Where a lift pin touches the underside of a 300 mm silicon wafer, it needs a tip that neither scratches it nor suffers from PGMEA rinse. The tip sits on a 5 mm steel pin with a spigot 2.55 mm across and 4 mm long, tapered over its last 0.5 mm and with a groove 2.2 mm across from 1.2 to 2.2 mm above the pin's shoulder; during assembly a plate with 7 mm holes is lowered over the tips. Three tips share the 128 g wafer, or 157 N if the lift starts while the wafer is still gripped, and the yearly need is 600.

The tip touches the wafer, so it is PEEK: softer than silicon, and at ease in PGMEA. It is a small round part, turned from rod.

At 5 mm across it continues the pin without a ledge and passes the plate's holes with 1 mm all round. The upper edge is rounded to 1.5 mm, so no corner touches the wafer if it lands slightly tilted. That leaves a flat 2 mm across, or 3.1 mm². Normally it carries 0.4 N. If the wafer is still gripped, one tip might take all 157 N, which is 50 N/mm² and still within what PEEK bears.

The tip holds by its 2.5 mm bore, 0.05 mm tighter than the spigot. The plastic then settles into the spigot's groove and resists being pulled off. The wall round the bore is 1.25 mm. At 8 mm tall, the tip keeps 2.9 mm of solid PEEK above the hole.

CAD program (CadQuery, mm):

```python
"""Pin tip."""

import cadquery as cq

PIN_D = 5
PIN_TIP_H = 8
PIN_TIP_BORE = 2.5
PIN_TIP_SEAT = 4.5
PIN_TIP_ROUND = 1.5

# A profile of (radius, z) corners, revolved about z.
tip = (
    cq.Workplane("XZ")
    .lineTo(PIN_D / 2, 0)
    .lineTo(PIN_D / 2, PIN_TIP_H - PIN_TIP_ROUND)
    .tangentArcPoint((-PIN_TIP_ROUND, PIN_TIP_ROUND))
    .lineTo(0, PIN_TIP_H)
    .close()
    .revolve(360, (0, 0, 0), (0, 1, 0))
)

bore = cq.Workplane("XY").circle(PIN_TIP_BORE / 2).extrude(PIN_TIP_SEAT)
relief = cq.Workplane("XY").circle((PIN_TIP_BORE - 0.2) / 2).extrude(PIN_TIP_SEAT + 0.6)

result = tip.cut(bore).cut(relief)
```
